A pyrometer's optics and electronics sit in a removable casing inside a water-cooled liner. Lengths run forward from the liner's rear face.

- The stainless liner has a 72 mm bore, ending at a lip of 68 mm bore from 69 to 72 mm.
- A collar bears on the lip's front. Its 40 mm bore, from 72 to 78 mm, needs a seal. Its three M4 screws, equally spaced on a 29.5 mm radius, reach back to 63.5 mm.
- Purge air flows forward inside a 42 mm bore, from 87 to 96 mm.
- A 32 × 2 mm quartz window has its rear face at 86 mm, over a 27 × 1.5 mm O-ring. An M34 × 0.75 ring retains it.
- A 44 mm optical tube ends at 66 mm; its 32 mm lens slide reaches 81 mm.
- The circuit board reaches 32 mm radius, up to 57 mm.
- The cover's 67.9 mm spigot, with O-ring, enters 6 mm.
- Electronics: 1.2 W.
- IP67; no stray reflections.
- 1,000 a year.

Heat has to leave through the liner, yet the casing must slide out. It is therefore 71.9 mm across, 0.05 mm a side in the bore. Even as still air this gap passes 0.026 × 0.0155/0.00005 = 8 W/K, so 1.2 W costs about 0.15 K.

The casing is turned from 6061, which conducts well, and anodised black against reflections. The 68 mm bore leaves a wall of nearly 2 mm and room for the board.

The collar's screws draw a shoulder against the liner's lip. The front face stops 0.5 mm short of the collar, so the screws clamp the lip and nothing else. The rear also stops 0.5 mm short, leaving the cover to seat on the liner. A 13.5 mm thick front wall holds the blind M4 threads and a 44.4 mm bore for the optical tube.

The 39.9 mm boss leaves 1.05 mm all round for air and has an O-ring groove for the collar. The window rests on metal, with its O-ring squeezed into a 1.15 mm recess: 23%.

CAD program (build123d, mm):

```python
"""Casing. A close fit in the liner, which cools it."""

from build123d import *

EDGE = 0.5  # broken edge
SLIP = 0.1  # spigots and glass seats
LOOSE = 0.4  # room round what is centred elsewhere
CORD, GLAND, GLAND_W = 1.5, 1.15, 2.2  # O-ring cord, groove depth and width
JACKET_L = 72
LINER_BORE = 72
LIP_D = 68
LIP_L = 3
COLLAR_SCREW_R = 29.5
CASING_TAP = 9.5
TUBE_Z = -10.5
CASING_BORE, WALL_Z, BOSS_D, CASING_L, BOSS_SEAL_Z = 68, 58, 40, 93, 74
WINDOW_D, WINDOW_T, WINDOW_Z, CLEAR_D, WINDOW_SEAL_D = 32, 2, 86, 25, 27
WINDOW_M = 34
TUBE_D = 44
TUBE_BORE = 32
TUBE_L = 76.5


def section(*corners):
    """Half section of a round piece: corners are (diameter, z) or (diameter, z, chamfer)."""
    with BuildSketch() as half:
        Polygon(*[(d / 2, z) for d, z, *_ in corners], align=None)
        for d, z, size in [c for c in corners if len(c) == 3]:
            chamfer(half.vertices().sort_by_distance((d / 2, z))[0], size)
    return Plane.XZ * half.sketch


def groove(d, root, z, width):
    """The four corners of a groove, in rising order."""
    return [(d, z), (root, z), (root, z + width), (d, z + width)]


def solid(*corners):
    """A plain round body or hole."""
    with BuildPart(mode=Mode.PRIVATE) as p:
        revolve(section(*corners), Axis.Z)
    return p.part


def tapped(d, pitch, depth):
    """A blind tapped hole below z = 0: the thread, the drill's run-on and its point."""
    core, end = d - pitch, depth + 1.6 * pitch
    return solid((0, 0), (d, 0), (d, -depth), (core, -depth), (core, -end), (0, -end - 0.18 * core))


shoulder, front, boss = JACKET_L - LIP_L, JACKET_L - EDGE, BOSS_D - SLIP
register, throat = TUBE_Z + TUBE_L + 1, WINDOW_Z - 4
seal_d, thread = WINDOW_SEAL_D + 2 * CORD, WINDOW_Z + WINDOW_T - EDGE
with BuildPart() as p:
    revolve(section((CASING_BORE, EDGE, EDGE), (LINER_BORE - SLIP, EDGE, 0.3), (LINER_BORE - SLIP, shoulder, EDGE), (LIP_D - LOOSE, shoulder),
                    (LIP_D - LOOSE, front), (boss, front), *groove(boss, BOSS_D - 2 * GLAND, BOSS_SEAL_Z, GLAND_W), (boss, CASING_L, EDGE),
                    (WINDOW_M, CASING_L), (WINDOW_M, thread), (WINDOW_D + SLIP, thread), (WINDOW_D + SLIP, WINDOW_Z),
                    (seal_d, WINDOW_Z), (seal_d, WINDOW_Z - GLAND), (CLEAR_D, WINDOW_Z - GLAND), (CLEAR_D, throat),
                    (TUBE_BORE + 2, throat), (TUBE_BORE + 2, register), (TUBE_D + LOOSE, register), (TUBE_D + LOOSE, WALL_Z, 4),
                    (CASING_BORE, WALL_Z)), Axis.Z)
    with Locations((0, 0, front)), PolarLocations(COLLAR_SCREW_R, 3):
        add(tapped(4, 0.7, CASING_TAP), mode=Mode.SUBTRACT)

result = p.part
```
